This tambourine hoop carries every other piece and takes the blows. Measure from its axis and middle plane.

- Outside diameter: 203 mm, a trade size.
- Seven pins, parallel to the axis at radius 96.5 mm, 40° apart, the middle one opposite the grip. Shank 2.3 mm, 35 mm long, with barbs raised to 2.5 mm; the 5.2 mm head bears 19.5 mm from the middle plane.
- On each pin, two loose 40 mm discs, 5.4 mm high together, needing at least 5 mm of slide.
- An ABS grip, inside over ±43.5°. It is cemented only as far as its notches; beyond them it stands 0.6 mm clear, so that the band can flex. Its channel is 30.0 mm wide at the mouth and 29.75 mm at the floor, floor at radius 93 mm, and its flanks end at 97.2 mm. Notches 3.4 mm wide, 55.5 mm either side of its centre line and parallel to it, reach radius 89.4 mm.

Loads: a 100 N palm blow opposite the grip; 150 N on a disc. Gloss red, sweat-proof, 30,000 a year.

ABS suits the cement and is coloured right through, so I injection mould the hoop. The tool opens along the axis from the middle plane, and slides form the slots and the grooves from outside.

The band is 39 mm wide to suit the pin heads, with a 4.5 mm wall that drafts to 4 mm at the rims. Slots 50 mm long clear the discs by 3 to 5 mm at mid-width. A 12.0 mm gap between the bosses gives a pair 6.6 mm of slide.

Each 8 mm boss blends into the band with R2.5, where the strips beside the slot bend most. Its bore is cored to 2.28 mm near the slot, for the barbs to bite, and opens to 3 mm at the rim to lead the pin in.

Under the grip, a tongue that tapers from 29.8 to 29.55 mm fills the channel, with 0.1 mm for cement at each side. Three outside grooves leave a 3 mm web behind it. Hooks 3.2 mm thick enter the notches and hold the grip's ends down.

The part in CadQuery (millimetres):

```python
"""Frame."""

from math import copysign, cos, radians, sin, sqrt, tan
import cadquery as cq

HOOP_R = 8 * 25.4 / 2
BAND_W = 39
BAND_WALL = 4.5  # in the middle plane, where the mould parts
BAND_R = HOOP_R - BAND_WALL
BAND_DRAFT = 0.75  # enough on polished steel, and it leaves the strips beside the slots thick
BAND_SLOPE = tan(radians(BAND_DRAFT))
RIM_FILLET = 0.8
DRAFT = 1
SLOPE = tan(radians(DRAFT))
BAND_END = 38.5  # degrees from the middle of the grip to each shoulder
SHOULDER_FILLET = 1.5
STATIONS, PITCH = 7, 40
STATION_ANGLES = [90 + PITCH * (k - STATIONS // 2) for k in range(STATIONS)]
PIN_CIRCLE_R = 96.5
BOSS_D = 8  # in the middle plane
BOSS_BLEND = 2.5  # into the band, where the strips beside a slot bend most
SLOT_L, SLOT_W = 50, 12.5  # the length halfway through the wall, the width at the outer face
SLOT_DEPTH, SLOT_DRAFT = 9.5, 1.5
MOUTH_D, MOUTH_DEPTH = 3, 7  # each bore opens toward its rim, to lead the pin in and stiffen the core pin
LAND_L = 2.8  # only this length next to the slot is parallel; the rest has draft
BACK_R, BACK_W, BACK_FILLET = 101.2, 33.6, 3.3
SEAM_R = 97.5  # the ledge along each flank, where the grip ends
TONGUE_R, TONGUE_W, TONGUE_END = 93, 30, 40.5  # it locates the grip and floors its pockets
TONGUE_FILLET, TONGUE_BLEND = 0.6, 4  # its edges lead the grip on, and its ends ramp down and blend into the band
RAMP_Y = BAND_R * cos(radians(TONGUE_END))
HOOK_X, HOOK_T, HOOK_TIP_R = 55.5, 3.2, 89.5  # a hook across each end of the tongue leans over the band and holds the grip's ends down
HOOK_DRAFT, HOOK_FILLET = 3, 1  # both hooks stand along y, the way that the grip goes on
WEB_T = 3  # between the pockets and the grooves
RIB_OFFSET = 4.5  # two ribs run along the back, and two along the grip
GROOVES_W, GROOVE_RIB, GROOVE_END = 25.5, 3, 33.5  # they run on unbroken under the grip's middle
RUN_OUT_R = 10  # from there their floors sweep out to the shoulders, and leave the band's full wall under the ramps
GROOVE_FILLET = 0.8
GRIP_END = 43.5  # degrees from its middle to each end
FLANK_SLOPE = tan(radians(1.5))  # the draft of its flanks, and of the tongue's
PIN_D = 2.3
BORE_D = PIN_D - 0.02  # cored to size; the plain shank is only snug, to spare the boss, and the barbs hold the pin


def radial_plane(angle):
    """A plane through the hoop's axis, so many degrees from the grip's middle: x is the radius, y the axis."""
    a = radians(angle - 90)
    return cq.Plane(origin=(0, 0, 0), xDir=(cos(a), sin(a), 0), normal=(sin(a), -cos(a), 0))


def stations():
    return [cq.Location((0, 0, 0), (0, 0, 1), angle) * cq.Location((PIN_CIRCLE_R, 0, 0)) for angle in STATION_ANGLES]


def rows(width, rib):
    """The middle and the width of each of the three rows that two long ribs leave."""
    inner, outer = RIB_OFFSET - rib / 2, RIB_OFFSET + rib / 2
    return [(0, 2 * inner), *((side * (width / 2 + outer) / 2, width / 2 - outer) for side in (1, -1))]


def wedge(end, inset):
    """The sector so many degrees to each side of the grip's middle, with its apex moved to shift both sides by the inset."""
    apex, reach = inset / sin(radians(end)), 2 * HOOP_R * tan(radians(end))
    return [(0, apex), (-reach, apex - 2 * HOOP_R), (reach, apex - 2 * HOOP_R), (0, apex)]


def drafted(plan, height):
    """A solid on the middle plane whose sides all lean in by the band's draft."""
    top = plan(height * BAND_SLOPE).moved(cq.Location((0, 0, height)))
    return cq.Workplane("XY").placeSketch(plan(0), top).loft(ruled=True)


def band_plan(inset):
    """The band's outline, with every side moved in by the inset."""
    return (
        cq.Sketch()
        .push([cq.Location((0, 0, 0), (0, 0, 1), -90)])
        .circle(HOOP_R - inset)
        .circle(BAND_R + inset, mode="s")
        .reset()
        .polygon(wedge(BAND_END, inset), mode="s")
        .vertices()
        .fillet(SHOULDER_FILLET - inset)
        .reset()
        .push(stations())
        .circle(BOSS_D / 2 - inset)
        .reset()
        .clean()
        # the corners beside the bosses, all well above the shoulders
        .vertices(cq.selectors.BoxSelector((-HOOP_R, -2 * HOOP_R / 3, -1), (HOOP_R, HOOP_R, 1)))
        .fillet(BOSS_BLEND + inset)
        .reset()
    )


def band():
    """The hoop from shoulder to shoulder, with a boss blended into it at each station."""
    half = drafted(band_plan, BAND_W / 2).faces(">Z").edges().fillet(RIM_FILLET)
    return half.mirror("XY", union=True)


def bore():
    """The hole through both bosses of a station."""
    rim, step, land = BAND_W / 2, BAND_W / 2 - MOUTH_DEPTH, SLOT_W / 2 + LAND_L
    cone = step - (MOUTH_D - BORE_D)
    half = [(BORE_D / 2, land), (BORE_D / 2 + BAND_SLOPE * (cone - land), cone),
            (MOUTH_D / 2 - SLOPE * MOUTH_DEPTH, step), (MOUTH_D / 2, rim), (0, rim)]
    return (
        cq.Workplane("XZ")
        .polyline(half + [(x, -z) for x, z in reversed(half)])
        .close()
        .revolve(360, (0, 0), (0, 1))
    )


def draw_angle(angle):
    """The mould's slides draw along x and y: the way of the one that forms the slot at this station."""
    return 90 * round(angle / 90)


def slot(angle, outside=1):
    """The slot at a station, from inside its boss to so far outside the band."""
    skew = draw_angle(angle) - angle
    mid_wall = sqrt((HOOP_R - BAND_WALL / 2) ** 2 - (SLOT_L / 2) ** 2)
    sections = []
    for depth in (HOOP_R - SLOT_DEPTH, HOOP_R + outside):
        wider = 2 * (depth - HOOP_R) * tan(radians(SLOT_DRAFT))
        lean = (depth - mid_wall) * tan(radians(skew))  # one end's wall leans to follow its slide
        sections.append(
            cq.Workplane("YZ", origin=(depth, 0, 0))
            .moveTo(lean / 2, 0)
            .slot2D(SLOT_L + wider + lean * copysign(1, skew), SLOT_W + wider)
            .val()
        )
    return cq.Solid.makeLoft(sections, True).rotate((0, 0, 0), (0, 0, 1), angle)


def over_tongue(inset):
    """The hoop's opening, seen along its axis: the tongue's top, and at each end a hook and a ramp down to the band."""
    reach = 2 * BAND_WALL
    hook_w = HOOK_T + 2 * reach * tan(radians(HOOK_DRAFT)) - 2 * inset / cos(radians(HOOK_DRAFT))
    side, root_y = HOOK_X + HOOK_T, 1 - RAMP_Y  # the hooks' tips lie above root_y, their roots below
    return (
        cq.Sketch()
        .circle(BAND_R + inset)
        .push([(0, -RAMP_Y - inset - HOOP_R)])
        .rect(4 * HOOP_R, 2 * HOOP_R, mode="s")
        .reset()
        .vertices("<Y")
        .fillet(TONGUE_BLEND + inset)
        .reset()
        .circle(TONGUE_R + inset)
        .clean()
        .push([(HOOK_X, -RAMP_Y), (-HOOK_X, -RAMP_Y)])
        .trapezoid(hook_w, 2 * reach, 90 - HOOK_DRAFT, mode="s")
        .reset()
        .circle(HOOK_TIP_R + inset)
        .clean()
        .vertices(cq.selectors.BoxSelector((-side, root_y, -1), (side, 0, 1)))
        .fillet(HOOK_FILLET - inset)
        .reset()
        .vertices(cq.selectors.BoxSelector((-side, -HOOP_R, -1), (side, root_y, 1)))
        .fillet(HOOK_FILLET + inset)
        .reset()
    )


def tongue_plan(inset):
    """The tongue's outline, with every side moved in by the inset."""
    return (
        cq.Sketch()
        .circle(BACK_R - 1 - inset)  # its root lies in the back and the band
        .polygon(wedge(GRIP_END, -inset), mode="i")
        .face(over_tongue(inset), mode="s")
    )


def tongue():
    """The raised middle of the back's inner face, drafted both ways like the band."""
    half_w = TONGUE_W / 2
    flanks = (  # the draft of its sides
        cq.Workplane(radial_plane(180))
        .polyline([(0, 0), (HOOP_R, 0), (HOOP_R, half_w), (0, half_w - FLANK_SLOPE * HOOP_R)])
        .close()
        .revolve(360, (0, 0), (0, 1))
    )
    half = drafted(tongue_plan, half_w).intersect(flanks).faces(">Z").edges().fillet(TONGUE_FILLET)
    return half.mirror("XY", union=True)


def grooves():
    """Three grooves along the back, which run out in a radius at each end."""
    floor_r, end = TONGUE_R + WEB_T, radial_plane(-GROOVE_END)
    section = cq.Sketch()
    for middle, row_w in rows(GROOVES_W, GROOVE_RIB):
        section = (
            section.push([(floor_r + BAND_WALL, middle)])
            .trapezoid(row_w, 2 * BAND_WALL, 90 - DRAFT, angle=90)
            .reset()
        )
    section = section.vertices("<X").fillet(GROOVE_FILLET).reset()
    along = cq.Workplane(end).placeSketch(section).revolve(GROOVE_END, (0, 0), (0, 1))
    run_out = (
        cq.Workplane(end)
        .placeSketch(section)
        .revolve(90, (floor_r + RUN_OUT_R, 0), (floor_r + RUN_OUT_R, 1))
    )
    return along.union(run_out).mirror("YZ", union=True)


# The back closes the hoop
back_section = (
    cq.Sketch()
    .push([((BACK_R + SEAM_R) / 2, 0)])
    .rect(BACK_R - SEAM_R, BACK_W)
    .reset()
    .vertices(">X")
    .fillet(BACK_FILLET)
    .reset()
)
back = (
    cq.Workplane(radial_plane(-TONGUE_END))
    .placeSketch(back_section)
    .revolve(2 * TONGUE_END, (0, 0), (0, 1))
)

frame = band().union(back).union(tongue()).cut(grooves())
pin_bore = bore().val()
for station in stations():
    frame = frame.cut(cq.Workplane(obj=pin_bore.moved(station)))
for angle in STATION_ANGLES:
    frame = frame.cut(cq.Workplane(obj=slot(angle)))

result = frame
```
